In a robot's wrist, this part joins one joint's reducer to the housing of the next joint. Datum: the reducer's output face, z = 0, with z pointing away from the reducer.

- Reducer: output face 54 mm across, centring bore 20 mm and 4.2 mm deep, eight M3 threads 5 mm deep on a 39 mm circle, the first at 22.5°.
- Next housing: a spigot of 63.9 mm diameter with its end face at z = 5 and its shoulder at z = 13.8. Four radial M3 threads lie at z = 9.25, at 45° and every 90°. The spigot is hollow, 46 mm inside.
- A cable tube with a male M12 × 1 thread must be held on the axis.
- The reducer's own housing is 74 mm across outside; nothing may stand proud of it.
- Torque reaches 54 N m. Joints must not slip.
- Splashes of saline, and disinfectant.
- Quantity: 80 a year.

Everything here is round and must run true, so the ring is turned from 6061-T6 bar, and its holes are drilled in a jig.

A 19.97 mm pilot, 4 mm long, centres it in the reducer. The 5 mm floor is the distance to the next spigot's end. Floor and pilot together give the cable tube 9 mm of M12 × 1 thread.

Eight M3 screws of class 12.9 hold by friction. At 3.9 kN each they carry 8 × 3,900 × 0.15 × 0.0195 = 91 N m, against 54. Their heads stand inside the hollow spigot: 39 + 5.5 = 44.5 mm across, in 46.

On the other side a 64 mm socket, 8.5 mm deep, slips over the spigot. Four countersunk M3 screws lock it, each taking 54/0.032/4 = 420 N, and their heads sink below the 74 mm outside. The rim stops 0.3 mm short of the shoulder, so the end face seats first.

Left open, the 0.05 mm of play round the spigot would lead saline and disinfectant to the cables inside. So a bead of neutral-cure silicone is laid on the housing's shoulder before the ring is slipped on; it fills the 0.3 mm gap at the rim, and is wiped off flush. The heads of the four countersunk screws are bedded in it too, since their holes also open into that play, and their threads get threadlocker. Bare 6061 also pits in saline, most of all round steel screws, so the ring is anodised after drilling, 10 µm thick. That brings the pilot to 19.98 mm, which still enters the 20 mm bore. It takes 0.02 mm off the M12 × 1 thread's pitch diameter, where a tube cut to 6g leaves at least 0.026 mm.

CAD program (build123d, mm):

```python
"""Small output ring. The origin is the joint's centre: the reducer's output face lies at z = -43, and z points toward the reducer, against the brief's z."""

import math
from types import SimpleNamespace as Sizes
from build123d import *

BEARING_W = 7
SLIP = 0.03
BOARD_STANDOFF = 20
BRAKE_H = 11
ENCODER_HUB = 4.5
CLAMP_RING = 5
LARGE = Sizes(name="Large", d=108, front=-54, out=-55, seat=-38, mouth=102, gear_d=82, gear_back=-16, ratio=100, flange_t=8, flange_pcd=92, flange_n=12, flange_m=4, flange_screw=16,
              cup_d=63.5, cup_l=32, teeth_w=10, boss_d=40, pilot_d=32,  # strain wave cup set, size 25
              out_d=76, out_pcd=57, out_n=12, out_m=5, out_screw=14, stator_d=70, stack=(-8, 14), winding=5, gap_d=51, rotor_bore=40, plate_z=22, plate_d=87, plate_pcd=79,
              shaft_d=30, bearing_d=42, washer=(35, 2), tail_d=28, shaft_bore=24, tube=(22, 16), brake_d=68, track_d=50, board_d=96, rear=40, top=70, cap_r=9,
              branch_d=104, spigot_d=96, spigot=(58, 73), pocket_d=70, floor=47.5, ring_t=7, radial_n=6, radial_m=5, radial_screw=16, link_d=86, link_wall=3, collar_d=108, collar_l=47, pin_l=14, pin_angle=90, far_pin_angle=270,
              notch=7, duct=((45, 36), (53, 26)), poles=8, core=1.6, plug=(20, 15.6, 7.4), inlet=20, outlet=34, pegs=(3, 2.35, 12.3), motor_plug=(7.4, 12.6, 17.5), motor_plug_at=39.5)
SMALL = Sizes(name="Small", d=74, front=-42, out=-43, seat=-25, mouth=69, gear_d=55, gear_back=-10, ratio=120, flange_t=10, flange_pcd=61, flange_n=8, flange_m=3, flange_screw=16,
              cup_d=43.2, cup_l=28, teeth_w=6.5, boss_d=27.2, pilot_d=20,  # strain wave cup set, size 17
              out_d=54, out_pcd=39, out_n=8, out_m=3, out_screw=10, stator_d=50, stack=(-5, 9), winding=4, gap_d=35, rotor_bore=26, plate_z=16, plate_d=64, plate_pcd=57,
              shaft_d=20, bearing_d=32, washer=(26.4, 1.6), tail_d=18, shaft_bore=15, tube=(14, 8), brake_d=50, track_d=38, board_d=65, rear=29, top=61, cap_r=5,
              branch_d=71, spigot_d=64, spigot=(38.5, 47), pocket_d=46, floor=30.5, ring_t=5, radial_n=4, radial_m=3, radial_screw=12, link_d=70, link_wall=3, collar_d=76, collar_l=40, pin_l=6, pin_angle=45, far_pin_angle=135,
              notch=5.5, duct=((30.8, 23), (35.5, 14)), poles=6, core=1.3, plug=(19.5, 8.4, 6.6), inlet=10.5, outlet=25.4, pegs=(1.7, 2.5, 8.9), motor_plug=(3.6, 8.4, 15.6), motor_plug_at=27.5)
for j in (LARGE, SMALL):
    j.socket, j.plate_top, j.link_seat = j.spigot[1] - j.spigot[0], j.plate_z + BEARING_W, j.spigot[1] + 5
    j.board_z = j.plate_top + 2 + BOARD_STANDOFF
    j.track_z, j.brake_top, j.rim_d = j.board_z - 3, j.plate_top + BRAKE_H, j.stator_d - 3
    j.pilot_z, j.cam_d, j.neck_d, j.tail_z = j.out + 4, j.shaft_d + 4, j.tube[0] - 2, j.track_z - 3
    j.cup_z, j.race_z, j.race_r = j.gear_back - j.cup_l, j.seat - j.flange_t, j.out_d / 2 - 1
    j.washer_z = j.cup_z + CLAMP_RING
    j.nose_z, j.encoder_z = j.washer_z + j.washer[1], j.tail_z - ENCODER_HUB
DOWN = (Align.CENTER, Align.CENTER, Align.MAX)
CUT = Mode.SUBTRACT
CLEAR = {2: 2.4, 3: 3.4, 4: 4.5, 5: 5.5, 6: 6.6, 8: 9, 10: 11}


def sin(degrees):
    return math.sin(math.radians(degrees))


def cos(degrees):
    return math.cos(math.radians(degrees))


def polar(radius, angle):
    return radius * cos(angle), radius * sin(angle)


def circle_of(pcd, count, first=0):
    return [polar(pcd / 2, first + 360 * k / count) for k in range(count)]


def level(z, way=1):
    """A level plane whose x is x; it looks up, or down."""
    return Plane((0, 0, z), x_dir=(1, 0, 0), z_dir=(0, 0, way))


def path(corners, closed=False):
    """Lines through (x, y) corners; a third number rounds a corner, or chamfers it if negative."""
    points, runs = [Vector(c[0], c[1]) for c in corners], []
    for k, (corner, here) in enumerate(zip(corners, points)):
        radius = corner[2] if len(corner) > 2 else 0
        if not radius:
            runs.append([here])
            continue
        a, b = (points[k - 1] - here).normalized(), (points[(k + 1) % len(points)] - here).normalized()
        half = math.acos(a.dot(b)) / 2
        reach = radius / math.tan(half)
        runs.append([here - a * radius, here - b * radius] if radius < 0 else [here + a * reach, here + (a + b).normalized() * (radius / math.sin(half) - radius), here + b * reach])
    edges = []
    for run, after in zip(runs, runs[1:] + (runs[:1] if closed else [None])):
        edges += [Edge.make_three_point_arc(*run)] if len(run) == 3 else [Edge.make_line(*run)] if len(run) == 2 else []
        edges += [Edge.make_line(run[-1], after[0])] if after and (after[0] - run[-1]).length > 1e-6 else []
    return Wire(edges)


def outline(corners, plane=Plane.XY):
    """A sketch inside those corners."""
    area = sum(a[0] * b[1] - a[1] * b[0] for a, b in zip(corners, corners[1:] + corners[:1]))
    return plane * Face(path(corners if area > 0 else corners[::-1], True))


def turned(profile, mode=Mode.ADD):
    """Revolves (radius, z) corners about z."""
    revolve(outline(profile, Plane.XZ), Axis.Z, mode=mode)


def holes(plane, points, d, depth, bore=None, sink=None):
    """Holes into the face on that plane, with a counterbore (diameter, depth) or a countersink's diameter."""
    with Locations(*[plane * Pos(*p) for p in points]):
        Cylinder(d / 2, depth, align=DOWN, mode=CUT)
        if bore:
            Cylinder(bore[0] / 2, bore[1], align=DOWN, mode=CUT)
        if sink:
            Cone(d / 2, sink / 2, (sink - d) / 2, align=DOWN, mode=CUT)


def radial(j, d, z, frame=Plane.XY):
    """The places of a joint's radial screws on a diameter d, each looking outward."""
    return [frame * Rot(0, 0, 180 / j.radial_n + 360 * k / j.radial_n) * Pos(d / 2, 0, z) * Rot(0, 90, 0) for k in range(j.radial_n)]


def output_holes(j):
    return circle_of(j.out_pcd, j.out_n, 180 / j.out_n)


def socket_holes(j, d, z):
    for place in radial(j, d, z):
        holes(place, [(0, 0)], CLEAR[j.radial_m], (d - j.spigot_d) / 2 + 1, sink=2.24 * j.radial_m + 0.6)


j = SMALL

floor, rim, pilot, tube = j.out - j.ring_t, j.out - j.ring_t - j.socket, (j.pilot_d - SLIP) / 2, j.neck_d / 2
# Drawn at its sizes before anodising, which adds 0.01 mm to the pilot's diameter
with BuildPart() as part:
    turned([(tube, floor), (j.spigot_d / 2, floor), (j.spigot_d / 2, rim, -0.5), (j.d / 2, rim, -0.5), (j.d / 2, j.out, -0.5), (pilot, j.out), (pilot, j.pilot_z, -0.5), (tube, j.pilot_z)])
    holes(level(j.out), output_holes(j), CLEAR[j.out_m], j.ring_t)
    socket_holes(j, j.d, rim + j.socket / 2)

result = part.part
```
